The output end of an oil-filled underwater drive needs a part that carries its shaft and keeps the oil in. Zero is the joint with the housing, positive toward the output.

The housing is 48 mm across. Its spigot enters 13 mm: first an O-ring land of 43.9 mm, then M42 x 1. A coupling 18 mm across spins inside as far as 33 mm. Two ball bearings, 12 x 24 x 6, sit on the shaft at 36 to 42 and 48 to 54 mm. From 54.3 to 62 mm the shaft has a ground 11.5 mm track for an 11.8 x 1.8 O-ring.

Outside, a propeller's skirt of 33 mm bore turns from 24 mm on, and its hub begins at 63 mm. On steering drives a pinion sits there instead and pushes sideways with 355 N at 70 mm. Thrust is 90 N either way. The joint is tightened to 40 N m. Salt water outside, and the oil is kept 0.5 bar above its pressure; 24 a year.

The pinion is the hard case. It overhangs the bearings, so the front one takes 355 x 31 / 12 = 917 N. Both seats must therefore be true to each other and to the thread. I turn mouth, thread and the 24 mm seats in one chucking, from 6061, hard anodised outside.

The front bearing rests against a step and the rear one against a circlip, so thrust is held both ways. The wall over the circlip's groove is still 2.9 mm, because the outside is 31 mm, which leaves the propeller's skirt 1 mm all round.

At the end an 11.65 mm hole surrounds the shaft. Its groove squeezes the O-ring by a ninth, enough for oil at nearly equal pressure and light on friction.

Behind the bearings the bore opens to 25 mm, for the coupling and for passing the bearings in. Two blind 4 mm holes in the shoulder take a pin spanner for the 40 N m. On thrusters the propeller covers them.

CAD program (build123d, mm):

```python
"""Bearing nose. The joint with the housing, the brief's zero, lies at z = 43 here; z points toward the output."""

import functools
from typing import NamedTuple
from build123d import *

EDGE = 0.5  # lead-in chamfer
SLIP = 0.02
DRIVE_D = 48
HOUSING_L = 43
NOSE_SHOULDER = 66
SPIGOT_D = 44
CAN_THREAD = 42
SPIGOT_SEAL = 5.5
SPIGOT_L = 13
PIN_HOLE = 4
NOSE_PIN_R = 19.5
SHAFT_SEAL_Z = 101.5
NOSE_D = 31
NOSE_END = 105
SHAFT_BEARING, BEARING_Z = (12, 24, 6), (79, 91)  # 6901
SEAL_TRACK = 11.5
SEAL_GLAND = (14.7, 2.2)
COUPLING = (48, 76)


class Bore(NamedTuple):
    """A round hole. Its place lies at the mouth, with z pointing out of the work."""
    place: Location
    d: float
    depth: float
    pitch: float = 0
    blind: bool = False
    reamed: bool = False
    sink: float = 0
    recess: tuple = ()

    @property
    def core(self):
        return round((self.d - self.pitch) * 20) / 20 if self.pitch else self.d

    @property
    def drilled(self):
        return self.depth + 3 * self.pitch * self.blind


def plain(places, d, depth, **kind):
    return [Bore(place, d, depth, **kind) for place in places]


def facing(at, out):
    """A place whose z points along out."""
    return Plane(at, z_dir=out).location


def on_flats(points, z, out=1):
    return [facing((x, y, z), (0, 0, out)) for x, y in points]


def half_section(*points, along=Axis.Z):
    """The sketch of a turned piece, from corners (diameter, place on the axis[, chamfer])."""
    flat = [(z, d / 2) if along == Axis.X else (d / 2, z) for d, z, *_ in points]
    with BuildSketch() as section:
        Polygon(*flat, align=None)
        for spot, point in zip(flat, points):
            if len(point) > 2:
                chamfer(section.vertices().sort_by_distance(spot)[0], point[2])
    return section.sketch if along == Axis.X else Plane.XZ * section.sketch


def groove(land, floor, middle, width):
    """The four corners of a groove, in rising order."""
    return (land, middle - width / 2), (floor, middle - width / 2), (floor, middle + width / 2), (land, middle + width / 2)


@functools.cache
def drill_body(d, core, depth, drilled, blind, sink, recess):
    mouth = [(sink, 2), (sink, 0), (d, (d - sink) / 2)] if sink else [(recess[0], 2), (recess[0], -recess[1]), (d, -recess[1])] if recess else [(d, 2)]
    if not blind:
        end = [(d, -depth - 1), (0, -depth - 1)]
    else:
        end = [(d, -depth), *([(core, -depth), (core, -drilled)] if drilled > depth else []), (0, -drilled - 0.3 * core)]
    with BuildPart() as body:
        revolve(half_section((0, 2), *mouth, *end), Axis.Z)
    return body.part


def holes(bores):
    return [b.place * drill_body(b.d, b.core, b.depth, b.drilled, b.blind, b.sink, b.recess) for b in bores]


MOUTH_THREAD, MOUTH_L = (SPIGOT_SEAL + 0.3, SPIGOT_L + 0.5), SPIGOT_L + 2


def spigot_seat(start):
    """The corners of the mouth, from the joint at start, which takes the housing's spigot."""
    first, last = MOUTH_THREAD
    return [(d, start + z, *edge) for d, z, *edge in ((DRIVE_D, 0, 0.3), (SPIGOT_D, 0, EDGE), (SPIGOT_D, first), (CAN_THREAD, first), (CAN_THREAD, last), (CAN_THREAD + 0.4, last), (CAN_THREAD + 0.4, MOUTH_L))]


CIRCLIP = (25.2, 1.2)  # DIN 472: groove, thickness
SEAT_END = BEARING_Z[1] + SHAFT_BEARING[2]
NOSE_BORES = plain(on_flats([(side * NOSE_PIN_R, 0) for side in (1, -1)], NOSE_SHOULDER), PIN_HOLE, PIN_HOLE, blind=True)  # for a pin spanner, under the propeller's skirt

# the shaft's O-ring is squeezed a ninth; it runs in oil, on a ground track
seat, way, room, clip = SHAFT_BEARING[1] + SLIP, SEAL_TRACK + 0.15, SHAFT_BEARING[1] + 1, CIRCLIP[1] + 0.1
with BuildPart() as part:
    revolve(half_section(*spigot_seat(HOUSING_L)[::-1], (DRIVE_D, NOSE_SHOULDER, EDGE), (NOSE_D, NOSE_SHOULDER), (NOSE_D, NOSE_END, 1), (way, NOSE_END, 0.3),
                         *groove(way, SEAL_GLAND[0], SHAFT_SEAL_Z, SEAL_GLAND[1])[::-1], (way, SEAT_END + 0.5), (20, SEAT_END + 0.5), (20, SEAT_END), (seat, SEAT_END),
                         *groove(seat, CIRCLIP[0], BEARING_Z[0] - clip / 2, clip)[::-1], (seat, COUPLING[1] - 1), (room, COUPLING[1] - 2), (room, HOUSING_L + MOUTH_L, EDGE)), Axis.Z)
    add(holes(NOSE_BORES), mode=Mode.SUBTRACT)

result = part.part
```
